- Closes the electronics tray of a floor scrubber and carries its two batteries. Datum: x from the centreline, y rearward from the brushes' axes, z above the floor, in mm.
- Tray rim: z 97, x ±146, y 152 to 268, 3.5 wide, with 3 mm foam to be squeezed to 2.
- Six 3.5 mm screws from below, on seats at z 91: (±126, 168), (±126, 252), (0, 168), (−24, 252).
- Batteries, under 2 kg each, stand at z 105 on bases 105 wide in x, centred on (±94, 195). They are 158 long in y, 157 at the grooves. Grooves 32 wide in both ends, 22 to 27 above their base. Removed by hand daily.
- Battery plugs, 9 × 20, at (±134, 195), screwed from below 19 either side, on seats at z 96. Each plug's flange then squeezes 3 mm foam to 2 against the cover.
- Suction hose, 30 diameter, through the tray's 41 mm chimney at (0, 222).
- Cable glands: M12 at (−27, 172), M16 at (27.5, 172). Motor cables pass at (±90, 100).
- Motor covers: screws at (±50, 95), (±128, 95), seats at z 115.5.
- Splash water. 4,000 a year.

Nearly everything here is a boss, a hole or a hook on one plate, which suits a single ABS injection moulding. The plate is 3 mm thick, with its top at z 105.

Six bosses reach down to the tray's seats and fix the height of the cover. A 3 mm rib above the tray's rim then leaves a 2 mm gap, so the foam is squeezed by a third however hard the screws are driven.

Each battery is held by two hooks, 30 mm wide, that snap into its end grooves. A hook is 2.6 mm thick at its root and about 23 mm long to the barb, and bends about 0.8 mm. Its strain is 1.5 × 2.6 × 0.8 / 22.8² = 0.6%, low enough for daily use. A window under each barb lets the mould's core form it without a slide. Low fences beside the bays locate the batteries.

Round the hose, a collar reaches 10 mm down inside the chimney, so that drips fall through and not into the tray.

CAD program (FreeCAD, mm):

```python
"""Chassis cover."""

import math
import FreeCAD as App
import Part
from FreeCAD import Vector

SIDES = (1, -1)
PLATE = 3
PILOT = {2.2: 1.7, 2.9: 2.2, 3.5: 2.7, 4.8: 3.8}  # for thread-forming screws
TRAY_HALF = 146
TRAY_Y = (152, 268)
TRAY_TOP = 97
LID_TOP = 105
LID_Y = (90, 280)
LID_SCREWS, LID_BOSS_Z = [*((s * 126, y) for s in SIDES for y in (168, 252)), (0, 168), (-24, 252)], 91
LID_GAP = 2
CHIMNEY_D = 41
LEAD_SLOT, SIGNAL_GLAND, POWER_GLAND = (90, 100), (-27, 172), (27.5, 172)
PACK_X = 94
PACK_Y = 195
PACK_HALF = 79
PACK_SIDE = -54
PACK_FOOT = 52
PLUG_X = 40
PLUG_SCREW = 19
PLUG = (9, 20, 1)
CATCH_Z, HOOK_HALF = 22, 15
HOOD_SCREWS = [(50, 95), (128, 95)]
HOOD_BOSS_Z = 115.5
ARC_Y = -213
BODY_R = (424, 446)
SPIGOT_Y = ARC_Y + sum(BODY_R) / 2
PACKS = [(s * PACK_X, PACK_Y) for s in SIDES]


def outline(width, height, r, z):
    x, y = width / 2 - r, height / 2 - r
    corners = [Vector(x, y, z), Vector(-x, y, z), Vector(-x, -y, z), Vector(x, -y, z)]
    if not r:
        return Part.makePolygon(corners + corners[:1])
    arcs = [Part.makeCircle(r, c, Vector(0, 0, 1), 90 * i, 90 * i + 90) for i, c in enumerate(corners)]
    edges = []
    for i, arc in enumerate(arcs):
        edges += [Part.makeLine(arcs[i - 1].Vertexes[-1].Point, arc.Vertexes[0].Point), arc]
    return Part.Wire(edges)


def block(width, height, r, z0, z1, draft=1):
    """A drafted extrusion that narrows from z0 to z1."""
    taper = abs(z1 - z0) * math.tan(math.radians(draft))
    end = outline(width - 2 * taper, height - 2 * taper, r - taper if r else 0, z1)
    return Part.makeLoft([outline(width, height, r, z0), end], True, True)


def place(body, points):
    """Copies of a body at the points."""
    return [body.translated(Vector(x, y, 0)) for x, y in points]


def pegs(points, z, d, length, way=1, draft=1):
    """Round bosses or holes, d across where they start; they narrow by their draft."""
    far = d / 2 - length * math.tan(math.radians(draft))
    cone = Part.makeCone(d / 2, far, length, Vector(0, 0, z), Vector(0, 0, way))
    return place(cone, points)


def pilots(points, z, screw, depth, way=1):
    """The cored holes for thread-forming screws."""
    return pegs(points, z, PILOT[screw] + 0.1, depth, way, 0.5)


PLUG_SCREWS = [(s * (PACK_X + PLUG_X), PACK_Y + t * PLUG_SCREW) for s in SIDES for t in SIDES]

under, y = LID_TOP - PLATE, PACK_HALF
hook = [(y, 0), (y + 2.6, 0), (y + 2, CATCH_Z + 4), (y + 0.3, CATCH_Z + 4), (y - 1.25, CATCH_Z + 1.4), (y - 1.25, CATCH_Z + 0.8), (y - 0.25, CATCH_Z - 0.2)]
hood_screws = [(s * x, y) for s in SIDES for x, y in HOOD_SCREWS]

cover = block(2 * TRAY_HALF + 12, LID_Y[1] - LID_Y[0], 10, under, LID_TOP, 0.7)
cover = cover.translated(Vector(0, sum(LID_Y) / 2, 0))
top = max(cover.Faces, key=lambda face: face.CenterOfMass.z)
cover = cover.makeFillet(1, top.Edges)

tray_width, tray_depth = 2 * TRAY_HALF, TRAY_Y[1] - TRAY_Y[0]
rim = block(tray_width, tray_depth, 10, under, TRAY_TOP + LID_GAP).cut(
    block(tray_width - 6, tray_depth - 6, 7, under, TRAY_TOP + LID_GAP, -1)
)
cover = cover.fuse(rim.translated(Vector(0, sum(TRAY_Y) / 2, 0)))

# leads drips down inside the chimney
profile = [(18, under), (18.2, TRAY_TOP - 10), (CHIMNEY_D / 2 - 0.5, TRAY_TOP - 10), (CHIMNEY_D / 2 - 0.3, under)]
chimney = Part.Face(Part.makePolygon([Vector(x, 0, z) for x, z in profile + profile[:1]]))
chimney = chimney.revolve(Vector(0, 0, 0), Vector(0, 0, 1), 360).translated(Vector(0, SPIGOT_Y, 0))
cover = cover.multiFuse(
    [chimney]
    + pegs(LID_SCREWS, under, 8, under - LID_BOSS_Z, -1)
    + pegs(PLUG_SCREWS, under, 6.5, 6, -1)
    + pegs(hood_screws, LID_TOP, 8, HOOD_BOSS_Z - LID_TOP)
)

# the bays' fences
fences = [(s * (PACK_X + x + 1), PACK_Y) for s in SIDES for x in (PACK_SIDE - 1.2, PACK_FOOT + 0.5)]
cover = cover.multiFuse(place(block(2, 90, 0.8, LID_TOP, LID_TOP + 6), fences))

# Under each pack hook's barb the cover is open.
window_y = (PACK_HALF - 4.5 + PACK_HALF + 0.2) / 2
windows = [(x, y + t * window_y) for x, y in PACKS for t in SIDES]
cover = cover.cut(place(block(2 * HOOK_HALF + 2, 4.7, 0, TRAY_TOP, LID_TOP + CATCH_Z + 1, 0.7), windows))

barb = Part.Face(Part.makePolygon([Vector(-HOOK_HALF, y, LID_TOP + z) for y, z in hook + hook[:1]]))
barb = barb.extrude(Vector(2 * HOOK_HALF, 0, 0))
hooks = place(barb, PACKS) + place(barb.mirror(Vector(0, 0, 0), Vector(0, 1, 0)), PACKS)
cover = cover.multiFuse(hooks)

cover = cover.cut(
    pilots(LID_SCREWS, LID_BOSS_Z, 3.5, 12)
    + pilots(PLUG_SCREWS, under - 6, 2.9, 7.5)
    + pilots(hood_screws, HOOD_BOSS_Z, 3.5, 12, -1)
)

plug = Part.Face(outline(PLUG[0] + 0.4, PLUG[1] + 0.4, PLUG[2] + 0.2, under)).extrude(Vector(0, 0, PLATE))
cover = cover.cut(place(plug, [(s * (PACK_X + PLUG_X), PACK_Y) for s in SIDES]))

for at, d in (((0, SPIGOT_Y), 36), (SIGNAL_GLAND, 12.2), (POWER_GLAND, 16.2)):
    cover = cover.cut(Part.makeCylinder(d / 2, PLATE, Vector(*at, under)))

# for the brush motors' cables
slot_y = (LID_Y[0] - 10, LEAD_SLOT[1] + 5)
slot = block(10, slot_y[1] - slot_y[0], 4, under, LID_TOP, -1)
cover = cover.cut(place(slot, [(s * LEAD_SLOT[0], sum(slot_y) / 2) for s in SIDES]))

result = cover.removeSplitter()
Part.show(result)
```
